Function: turn a lifting strap from its upward run to its downward run at the top of a mast.

- The strap is polyester webbing, 50 × 2 mm, under up to 2.42 kN. Both runs are nearly parallel, so the roller carries 4.8 kN. It turns at about 16 rpm, in short spells.
- It runs on two sealed ball bearings, 20 × 42 × 12 mm, on a fixed 20 mm shaft. Retaining rings on the shaft keep them in place.
- The strap's middle is 36 mm from the shaft's left support; the retaining ring must fit in between.
- A crossbar is 77 mm above the axis. During fitting the roller passes under it with the shaft raised by 40 mm.
- The webbing must stay centred and must not be chafed.
- Indoor use, with some damp. 60 are needed each year.

The bearings decide the diameter. A groove floor of 56 mm leaves 7 mm of aluminium round the 42 mm rings and bends the 2 mm webbing over 28 times its thickness. Each bearing takes 2.4 kN, about half its static rating of 5 kN.

The groove is 51 mm wide, so the strap has 1 mm of side room. Flanges of 68 mm stand 6 mm high, three times the strap's thickness, and at 34 mm radius they pass the crossbar with 3 mm to spare. With only 0.5 mm of room on each side, sharp rims toward the groove would chafe the webbing's edges where it runs in and out. Both rims are therefore rounded to a 2 mm radius; 4 mm of straight flank remains, twice the strap's thickness. The overall length is 60 mm, which leaves 6 mm at the left support for the retaining ring.

It is turned from 6061-T6 bar. Groove, bore and one seat are cut in one chucking, the other seat in soft jaws. The seats are 41.98 mm for a press fit and 12 mm deep. The 37 mm bore between them leaves a shoulder for each outer ring. Black anodising protects the surface that the webbing runs on.

The model, in build123d:

```python
"""Head roller."""

from build123d import *

EDGE = 0.5  # chamfer on turned edges
BEARING_D = 42
BEARING_W = 12
STRAP_W = 50
HEAD_D = 56
HEAD_FLANGE_D = 68
HEAD_L = 60
HEAD_W = STRAP_W + 1
HEAD_RIM_R = 2  # rounds the flanges toward the groove, to spare the strap's edges
HEAD_SEAT, HEAD_BORE = BEARING_D - 0.02, 37


def outline(corners):
    """A polygon from (x, y, corner radius)."""
    with BuildSketch() as sketch:
        with BuildLine():
            Polyline(*[c[:2] for c in corners], close=True)
        make_face()
        for x, y, r in corners:
            if r:
                fillet(sketch.vertices().sort_by_distance((x, y, 0))[0], r)
    return sketch.sketch


def half_section(points):
    """Half the section of a round piece, from (radius, z)."""
    return Plane.XZ * outline([(r, z, 0) for r, z in points])


def bearing_seat(seat, bore):
    """Radius and depth along a seat for a 6004."""
    return [(seat / 2 + EDGE, 0), (seat / 2, EDGE), (seat / 2, BEARING_W), (bore / 2, BEARING_W)]


HEAD_INSIDE = bearing_seat(HEAD_SEAT, HEAD_BORE)

half = [(HEAD_FLANGE_D / 2, HEAD_L / 2 - EDGE), (HEAD_FLANGE_D / 2 - EDGE, HEAD_L / 2)] + [(r, HEAD_L / 2 - depth) for r, depth in HEAD_INSIDE]
with BuildPart() as roller:
    revolve(half_section(half + [(r, -z) for r, z in half[::-1]]), Axis.Z)
    revolve(half_section([(HEAD_D / 2, -HEAD_W / 2), (HEAD_D, -HEAD_W / 2), (HEAD_D, HEAD_W / 2), (HEAD_D / 2, HEAD_W / 2)]), Axis.Z, mode=Mode.SUBTRACT)
    rims = roller.edges().filter_by(GeomType.CIRCLE).group_by(SortBy.RADIUS)[-1].sort_by(Axis.Z)
    fillet(rims[1:3], HEAD_RIM_R)  # the two beside the groove

result = roller.part
```
